Four posts on the deck of a benchtop instrument guide its removable heating unit into place, carry it and let it be locked down. Heights in mm above the deck.

- The unit's flat underside rests on the posts at 59.8.
- From it a pin, diameter 8, reaches 48 down into each post. Its last 28 taper to diameter 3. It may arrive 5 off centre and must end within 0.3.
- A lock plate 2.5 thick travels with the unit, underside at 52.3. A 20 mm hole in it passes over the post; the plate then moves sideways, bringing a 13.4 mm slot round the post. The plate may then rise 0.1.
- Someone may lift the whole 18.75 kg by the heating unit. Count on two posts: 92 N each.
- Deck: 1.2 thick, 5.5 mm hole on the post's axis, open from below.
- Free radius at the deck: 11.4.
- 12,000 posts a year.

Every feature is round and on one axis, so at 12,000 a year the post is turned from 18 mm bright bar. Stainless 303 cuts freely and has no coating for the pin to rub off.

- **Funnel:** 15 mm wide at the top, with 45° sides. It catches the pin's 3 mm tip up to 6 mm off centre.
- **Bore:** 8.6 mm, which leaves the 8 mm pin 0.3 mm to each side. It is 49 mm deep, 1 mm more than the pin, so the unit rests on the top face.
- **Neck:** 13 mm across and 3.1 mm high. The lock plate runs 0.1 mm under the head and 0.5 mm above the lower shoulder. The head overlaps the slot by 2.3 mm a side: 1.5 mm flat, and a 0.8 mm chamfer to lead the plate in.
- **Strength:** the neck is a tube with a 2.2 mm wall: 92 / (π/4 × (13² − 8.6²)) = 1.2 MPa.
- **Foot:** an M5 thread for a screw from below.

The part in CadQuery (millimetres):

```python
"""Guide post, standing on the deck at z = 0. Its funnel takes a pin of the heating unit, and its neck the lock plate.

DECK_Z, DECK_TOP, PLATE_Z, LEVER_Z and SLIDE_Z are heights in the instrument, where the deck's top lies at 137.2.
"""

import math

import cadquery as cq

SHEET = 1.2
DECK_Z = 136
DECK_TOP = DECK_Z + SHEET
POST_D = 18
NECK_D = 13
PILOT_D = 8
PILOT_L = 48
PLATE_Z = 197
LEVER_T = 3
LEVER_Z = PLATE_Z - 1.5 - LEVER_T
SLIDE_T = 2.5
SLIDE_Z = LEVER_Z - 0.5 - SLIDE_T

POST_H, HEAD_H = PLATE_Z - DECK_TOP, PLATE_Z - SLIDE_Z - SLIDE_T - 0.1  # the lock plate (SLIDE) runs 0.1 under the head
POST_NECK = SLIDE_T + 0.6
BORE_D = PILOT_D + 0.6
BORE_H = PILOT_L + 1
MOUTH_D = 15
DRAIN_D = 5  # the foot's M5 thread, drawn as a plain hole; its screw closes it

head, floor = POST_H - HEAD_H, POST_H - BORE_H
mouth_h = (MOUTH_D - BORE_D) / 2  # 45 degree funnel
seat_h = (BORE_D - DRAIN_D) / 2 / math.tan(math.radians(70))

post_head = (
    cq.Workplane("XY", origin=(0, 0, head))
    .circle(POST_D / 2)
    .extrude(HEAD_H)
    .faces("<Z")
    .edges()
    .chamfer(0.8)
)

bore = (
    cq.Workplane("XZ")
    .polyline([
        (0, 0),
        (DRAIN_D / 2, 0),
        (DRAIN_D / 2, floor - seat_h),
        (BORE_D / 2, floor),
        (BORE_D / 2, POST_H - mouth_h),
        (MOUTH_D / 2, POST_H),
        (0, POST_H),
    ])
    .close()
    .revolve(360, (0, 0), (0, 1))
)

result = (
    cq.Workplane("XY")
    .circle(POST_D / 2)
    .extrude(head - POST_NECK)
    .faces(">Z")
    .workplane()
    .circle(NECK_D / 2)
    .extrude(POST_NECK)
    .union(post_head)
    .cut(bore)
)
```
